A 14 kg battery pack stands between two cross members of a tracked vehicle, on foam pads. Two of these parts hold it down. Datum: the pack's middle, with z = 0 at the cross members' tops.

- The pack is 220 mm long (y) and 160 mm wide (x), and all its edges are rounded to 5 mm. With the pads pressed as intended, its top is at z = 223.5.
- Fixing points: M6 threads in the cross members at y = ±145, x = 55 for one part and x = -55 for the other.
- A fuse cover on the pack reaches x = ±39, and the pack's flat top ends at x = ±75. Stay between them.
- There is 40 mm free above the pack.
- The pair must hold 400 N upward when the vehicle bounces.
- The pack comes out upward for service, so these must come off with a spanner.
- 400 a year, damp and dirty.

A strap over the top and down both ends holds the pack with two screws and needs nothing on the pack itself. It is bent from 30 x 2 mm flat bar in S235, with square bends of 4 mm inside radius, then punched and painted.

The 30 mm width fits between the fuse cover and the edge of the pack's flat top. The inside length is 221.6 mm, so the strap drops over the pack with 0.8 mm at each end. Its inside height is 223.5 mm: when the feet are screwed down flat, the pads are pressed by the right amount, and no one has to judge the tightness.

Each of the four legs takes 100 N. The foot bends over about 26 mm between leg and screw head, and its section modulus is 20 mm3, so the stress is 130 MPa.

The feet reach out to y = ±162, with 7 mm holes for the M6 screws.

CAD program (build123d, mm):

```python
"""Battery strap.

Here x = 0 is the middle of the strap's width, and z = 0 is the underside of its top,
223.5 mm above the cross members' tops.
"""

from functools import cache
from build123d import *

TUBE_R = 6
BEAM_Z0 = 150
CROSS_H = 50
CROSS_Z1 = BEAM_Z0 + CROSS_H
M6_CLEAR = 7
BATTERY_L = 220
BATTERY_H = 255
BATTERY_PLAY = 0.8
TRAY_T = 4
TRAY_Z = BEAM_Z0 + TUBE_R
PAD_FITTED = 8.5
STRAP_W = 30
STRAP_L = 324
STRAP_T = 2
STRAP_R = 4
STRAP_BOLT_Y = 145
BATTERY_Z = TRAY_Z + TRAY_T + PAD_FITTED
STRAP_H = BATTERY_Z + BATTERY_H - CROSS_Z1
DOWN = (Align.CENTER, Align.CENTER, Align.MAX)


def outline(points, rounds=None):
    """A face through the points; rounds gives a radius for some of them, by their number."""
    with BuildSketch() as face:
        with BuildLine():
            Polyline(*points, close=True)
        make_face()
        for k, radius in (rounds or {}).items():
            fillet(face.vertices().sort_by_distance((*points[k], 0))[0], radius)
    return face.sketch


def folded(points, t, radius):
    """Section of a bent sheet: points run along one face, the sheet lies on their left, and all bends are square."""
    ways = [(Vector(*b) - Vector(*a)).normalized() for a, b in zip(points, points[1:])]
    lefts = [Vector(-w.Y, w.X) * t for w in ways]
    shifts = [lefts[0], *(a + b for a, b in zip(lefts, lefts[1:])), lefts[-1]]
    other = [(p[0] + s.X, p[1] + s.Y) for p, s in zip(points, shifts)]
    rounds, last = {}, 2 * len(points) - 1
    for k, (a, b) in enumerate(zip(ways, ways[1:]), 1):
        rounds[k], rounds[last - k] = (radius + t, radius) if a.cross(b).Z > 0 else (radius, radius + t)
    return outline([*points, *other[::-1]], rounds)


@cache
def make_battery_strap():
    leg, end = BATTERY_L / 2 + BATTERY_PLAY, STRAP_L / 2
    with BuildPart() as part:
        with BuildSketch(Plane.YZ):
            add(folded([(-end, -STRAP_H), (-leg, -STRAP_H), (-leg, 0), (leg, 0), (leg, -STRAP_H), (end, -STRAP_H)], STRAP_T, STRAP_R))
        extrude(amount=STRAP_W / 2, both=True)
        with Locations((0, -STRAP_BOLT_Y), (0, STRAP_BOLT_Y)):
            Cylinder(M6_CLEAR / 2, STRAP_H, align=DOWN, mode=Mode.SUBTRACT)
    return part.part


result = make_battery_strap()
```
